The rotating mast of a lifting arm is a 159 x 8 mm pipe, and this part joins its lower end to the spindle it turns on. The pipe's bore is nominally 143 mm but can run as small as 139 mm. The spindle measures 70.09 mm and offers 76.5 mm of seat above a 90 mm collar; it must stand true to the pipe and never work loose under a bending moment of 2.8 kN m that goes round with the arm. Nothing may stand out beyond the pipe, as parts pass close by. One goes into each arm, 60 a year.

The joint has to stay tight under changing bending, so the spindle is shrunk into a 70 mm bore with 0.09 mm of grip. With a 138 mm body round it, that gives about 100 MPa of pressure. The bore's lower chamfer leaves 75.5 mm of the seat in contact. The moment adds 6 × 2.8 kN m / (70 × 75.5²) = 42 MPa at its ends, so the joint never opens. A 50 mm seat would see 96 MPa and have nothing in hand. The bore's hoop stress is about 170 MPa, which S355 carries.

The part is turned from bar, 80 mm long. The 138 mm plug enters even the tightest pipe. An 8 mm lip of 159 mm diameter sits against the pipe's end, flush outside, and the weld runs round this seam. If the two met square, a bead would stand out beyond the pipe, and ground flush it would leave little weld to carry the moment. So the lip's upper outer edge has a chamfer of 5 mm at 45°. Filled and ground flush, this groove holds 5 mm of weld, which the moment loads with 31 MPa.

Welding pulls the piece out of true, so the bore is finished afterwards, with the pipe as reference. The chamfers of 1 mm guide the plug and the spindle in.

The part in CadQuery (millimetres):

```python
"""Mast foot."""

import cadquery as cq

PIPE_D = 159
SLEW_BEARING = (70, 125, 26.25, 24)  # 30214: bore, outside, width, cone's width
MAST_FOOT_H = 80
MAST_FOOT_LIP = 8
MAST_FOOT_GROOVE = 5  # chamfer on the lip for the weld to the pipe, which is ground flush
MAST_PLUG_D = 138  # enters the pipe at its smallest bore; the foot is welded in a jig and bored afterwards

plug, bore = MAST_PLUG_D, SLEW_BEARING[0]
foot = (
    cq.Workplane("XY")
    .circle(PIPE_D / 2)
    .extrude(MAST_FOOT_LIP)
    .faces(">Z")
    .edges()
    .chamfer(MAST_FOOT_GROOVE)
    .faces(">Z")
    .workplane()
    .circle(plug / 2)
    .extrude(MAST_FOOT_H - MAST_FOOT_LIP)
    .faces(">Z")
    .workplane()
    .hole(bore)
)
foot = foot.faces(">Z").edges().chamfer(1)
foot = foot.faces("<Z").edges(cq.selectors.RadiusNthSelector(0)).chamfer(1)

result = foot
```
